- Closes the top of a fuse holder, clamps the fuse link and is the 100 A contact that latches the holder shut.
- Datum: top face of the ferrule's neck.
- Neck: M22 x 1.5, 12 mm long down to a shoulder; thread on its upper 9 mm. The link's button, 19 mm across and 2.5 mm thick, lies on the datum face.
- Contact above: a sprung socket with a round 20 mm mouth, 8.5 mm up, pressing down with about 105 N. A pin end inside it is 11.25 mm up.
- The cap must centre itself there, hold, and come out with a sideways pull well under 200 N.
- A lip 14.75 mm behind the axis reaches down to 1 mm above the datum and must catch a cap that overshoots.
- Tightened by gloved hand, outdoors. 20,000 a year.

Every surface that matters here is round, so the cap is turned from free-cutting brass bar and silvered for the contact.

The nose is a shallow cone, 22 mm across at its foot and 8 mm at the top. It stands 2 mm up into the socket and stops 0.75 mm short of the pin end. The slope of 18 degrees is the compromise between holding and letting go: 105 N × tan 18° = 34 N sideways before friction. Dry metal raises that a good deal, so the nose wants grease.

Inside, the cap is 13.5 mm deep. It lands on the button with 1 mm left above the shoulder, so the link is always clamped. The last 3 mm are relieved to 22.4 mm, which gives the thread a run-out and the button room. About 8 mm of thread engages.

The 26 mm grip leaves 1.75 mm to the lip and overlaps it by 4 mm in height. Twenty-four shallow flutes give a glove some hold; at 0.5 mm deep they leave 1.3 mm of wall over the relief.

CAD program (FreeCAD, mm):

```python
"""Cap. The origin is on the axis at the open lower rim, 11 mm below the top face of the neck; z runs up to the nose."""

import FreeCAD as App
import Part
from FreeCAD import Vector

THREAD_D = 22
RELIEF_W = 3
CAP_D, CAP_GRIP, CAP_L, CAP_DEEP, CAP_RELIEF_D, NOSE_D = 26, 16, 21.5, 13.5, 22.4, 22
CONE_D, CONE_H = 8, 2.3  # the nose slopes at 18 degrees, so that a sideways pull lifts the contact even when dry
FLUTES, FLUTE_D, FLUTE_DEEP = 24, 4, 0.5

cap = Part.makeCylinder(CAP_D / 2, CAP_GRIP)
cap = cap.makeChamfer(0.4, [e for e in cap.Edges if isinstance(e.Curve, Part.Circle)])

nose = Part.makeCylinder(NOSE_D / 2, CAP_L - CONE_H - CAP_GRIP, Vector(0, 0, CAP_GRIP))
cone = Part.makeCone(NOSE_D / 2, CONE_D / 2, CONE_H, Vector(0, 0, CAP_L - CONE_H))
cap = cap.fuse(nose).fuse(cone).removeSplitter()

cap = cap.cut(Part.makeCylinder(THREAD_D / 2, CAP_DEEP))
cap = cap.cut(Part.makeCylinder(CAP_RELIEF_D / 2, RELIEF_W, Vector(0, 0, CAP_DEEP - RELIEF_W)))

flute = Part.makeCylinder(FLUTE_D / 2, CAP_GRIP + 2, Vector((CAP_D + FLUTE_D) / 2 - FLUTE_DEEP, 0, -1))
cap = cap.cut([flute.rotated(Vector(0, 0, 0), Vector(0, 0, 1), i * 360 / FLUTES) for i in range(FLUTES)])

result = cap
Part.show(result)
```
